- Runs along the top of a drooping abdomen's cage, ties its rings together and backs a soft foam skin.
- Datum: the waist axis; y to the tail, z up.
- Six rings of 6 mm steel rod. The centre of each rod at its top lies at (y, z): (251, 147), (484, 158), (703, 87), (895, −41), (1047, −213), (1146, −387) mm.
- The foam's inner face lies about 7 mm outside the centres of the rings' rods. It should press lightly on this part.
- A visitor's hand may press on the skin with 200 N.
- The abdomen swings 17° about the waist, ten times a minute, outdoors.
- 20 a year.

The piece has to touch six rings and fill the space up to the foam. Ring and stringer together should reach just past 7 mm from the ring's centre: 3 mm of ring plus 5 mm of rod makes 8, so the foam is nipped by about 1 mm at each ring. That sets the diameter. Between rings the straight rod lies up to about 13 mm below the curved foam, and backs it only once it is pressed in.

S235 rod bends easily and welds to the rings. The path has straight runs between rings and a 15 mm bend over each, so one bending tool makes it. It touches every ring without a gap, ready for welding. Both ends run 20 mm past the outer rings to leave room for the weld.

A 200 N hand sets the length of the ends. Longer ones would back more of the skin, but a rear end that stands out 98 mm past the last ring folds at 4.9 N m / 0.098 m = 50 N at its tip, and a front one of 42 mm at 117 N. At 20 mm, each bears 4.9 N m / 0.02 m = 245 N. The skin that the longer ends would back, 78 mm more at the rear and 22 mm more at the front, has no rod behind it. Whether the foam alone springs back from a 200 N hand there needs a test.

The rod's weakest spot is midway between two rings, under a hard push. Over a 232 mm span, a 5 mm rod folds at about 8 × 4.9 N m / 0.232 m = 169 N at one point. The foam must spread a 200 N hand, which needs a test.

CAD program (build123d, mm):

```python
"""Back stringer."""

from math import cos, hypot, radians, sin, tan
from build123d import *

X = Vector(1, 0, 0)


def polar(radius, angle):
    return Vector(radius * cos(radians(angle)), radius * sin(radians(angle)))


WAIST = Vector(0, 570, 800)
TAIL_START, TAIL_ARC_R, TAIL_WALL = 650, 1250, 20
TAIL_ROWS = [(0, 68), (1.6, 74), (3.2, 124), (7, 186), (14, 236), (22, 254), (31, 243), (40, 210), (49, 162), (56, 116), (61, 78), (63, 44)]
HOOP_D, STRINGER_D, STRINGER_R, SEAM_GAP, FOAM_NIP = 6, 5, 15, 0.05, 1
TAIL_RINGS = (7, 16, 25, 34, 43, 51)  # degrees along the arc
END_L = 20  # from an outer ring to the stringer's tip: room for the weld, and short enough for a 200 N hand


def blend(keys, rows, key):
    """The row at key, on curves that pass through the given rows and never overshoot them."""
    rates = [[(v - u) / (kb - ka) for u, v in zip(a, b)] for a, b, ka, kb in zip(rows, rows[1:], keys, keys[1:])]
    slopes = [rates[0], *([2 * p * q / (p + q) if p * q > 0 else 0 for p, q in zip(a, b)] for a, b in zip(rates, rates[1:])), rates[-1]]
    k = max(i for i in range(len(rates)) if i == 0 or keys[i] <= key)
    h = keys[k + 1] - keys[k]
    t = (key - keys[k]) / h
    return [(1 + 2 * t) * (1 - t) ** 2 * a + t * (1 - t) ** 2 * h * p + t * t * (3 - 2 * t) * b + t * t * (t - 1) * h * q for a, b, p, q in zip(rows[k], rows[k + 1], slopes[k], slopes[k + 1])]


def read_off(rows, key):
    return blend([r[0] for r in rows], rows, key)[1]


def rounded_path(points, radius):
    """Straights between points, with one bend radius."""
    points, edges = [Vector(p) for p in points], []
    at = points[0]
    for a, b, c in zip(points, points[1:], points[2:]):
        into, out = (b - a).normalized(), (c - b).normalized()
        back = radius * tan(radians(into.get_angle(out) / 2))
        edges += [Edge.make_line(at, b - into * back), Edge.make_tangent_arc(b - into * back, into, at := b + out * back)]
    return Wire([*edges, Edge.make_line(at, points[-1])])


def tail_plane(angle):
    """Square to the abdomen's middle line, so many degrees along its arc; its y axis points to the back."""
    a = radians(angle)
    return Plane((0, TAIL_START + TAIL_ARC_R * sin(a), WAIST.Z - TAIL_ARC_R * (1 - cos(a))), x_dir=-X, z_dir=(0, cos(a), -sin(a)))


def tail_room_radius(angle):
    slope = (read_off(TAIL_ROWS, angle + 0.5) - read_off(TAIL_ROWS, angle - 0.5)) / radians(TAIL_ARC_R)
    return read_off(TAIL_ROWS, angle) - TAIL_WALL * hypot(1, slope)


def stringer_path(start, hoops, end, gap=SEAM_GAP):
    """Lies on the outside of hoops, each given by a point of its rod, its direction there and the way out."""
    points = [start, *(at for at, _, _ in hoops), end]
    for _ in range(4):
        for k, (at, along, out) in enumerate(hoops, 1):
            into, on = (points[k] - points[k - 1]).normalized(), (points[k + 1] - points[k]).normalized()
            normal = along.cross(into + on).normalized()
            sag = STRINGER_R * (1 / cos(radians(into.get_angle(on) / 2)) - 1)
            points[k] = at + normal * ((HOOP_D + STRINGER_D) / 2 + gap) * (1 if normal.dot(out) > 0 else -1) + (into - on).normalized() * sag
    for tip, ring in ((0, 1), (-1, -2)):  # start and end only give the free ends their directions
        points[tip] = points[ring] + (points[tip] - points[ring]).normalized() * END_L
    return rounded_path(points, STRINGER_R)


def tail_ring_radius(k):
    return round(tail_room_radius(TAIL_RINGS[k]) + FOAM_NIP - STRINGER_D - HOOP_D / 2)


def tail_stringer_path(clock):
    """clock: 90 along the back, -90 along the belly, 180 on the left flank. Its origin is the waist."""
    hoops = []
    for k, angle in enumerate(TAIL_RINGS):
        plane = tail_plane(angle)
        out = plane.from_local_coords(polar(1, clock)) - plane.origin
        hoops.append((plane.origin + out * tail_ring_radius(k) - WAIST, out.cross(plane.z_dir), out))
    ends = [tail_plane(a).from_local_coords(polar(tail_room_radius(a) - 4, clock)) - WAIST for a in (TAIL_RINGS[0] - 1.5, TAIL_RINGS[-1] + 4)]
    return stringer_path(ends[0], hoops, ends[1], gap=0)  # clamped hard on to the rings for welding


TAIL_STRINGERS = {"Back stringer": 90, "Belly stringer": -90, "Left stringer": 180, "Right stringer": 0}
clock = TAIL_STRINGERS["Back stringer"]
path = tail_stringer_path(clock)
d = STRINGER_D
wall = 0
across = None

with BuildPart() as part:
    with BuildSketch(Plane(path @ 0, x_dir=across, z_dir=path % 0)) as section:
        Circle(d / 2)
        if wall:
            Circle(d / 2 - wall, mode=Mode.SUBTRACT)
    sweep(section.sketch, path)

result = part.part
```
